- Upright in the frame of a hinged arc screen. Each screen has one at its corner and one at its free front edge.
- Datum: the post's lower end.
- Horizontal rails, 20 mm square steel tube, meet it with their centres at 10 and 494 mm. At the corner they come from two sides at right angles.
- A steel sheet, 504 mm high and 1.5 mm thick, lies flush on the outside of posts and rails.
- The front post's ends are within reach of hands and must be closed; bought parts may be used for that.
- Load: a person leaning with 200 N at mid-height.
- Spatter and arc light on one side.
- 80 a year, for left and right screens alike.

A tube of the rails' own size keeps every outer face in one plane, so the sheet lies flat and can be stitched anywhere along it.

- S235 square tube, 20 × 20 × 2 mm, sawn square to 504 mm. Rails butt against its flat sides, and nothing needs mitring.
- Between rail centres the span is 484 mm. Leaning with 200 N at the middle gives 200 × 484 / 4 = 24 N m, and 24,200 / 725 is about 33 MPa, well below the steel's 235 MPa. The sheet's help isn't counted.
- The 2 mm wall also stands up to the fillet welds from rails and sheet.
- The ends stay open, so a ribbed plug can close the front post.
- With no holes and both ends alike, one length serves all four places.

The part in CadQuery (millimetres):

```python
"""Wing post. z = 0 is its mid-height, 252 above the lower end that the brief measures from."""

import cadquery as cq

GUARD_H = 510
BAR = 20
BAR_WALL = 2
BAR_R = 3
HINGE_WASHER_T = 3
WING_H = GUARD_H - 2 * HINGE_WASHER_T


def rounded_bar(w, r):
    return cq.Workplane("XY").box(w, w, WING_H).edges("|Z").fillet(r)


result = rounded_bar(BAR, BAR_R).cut(rounded_bar(BAR - 2 * BAR_WALL, BAR_R - BAR_WALL))
```
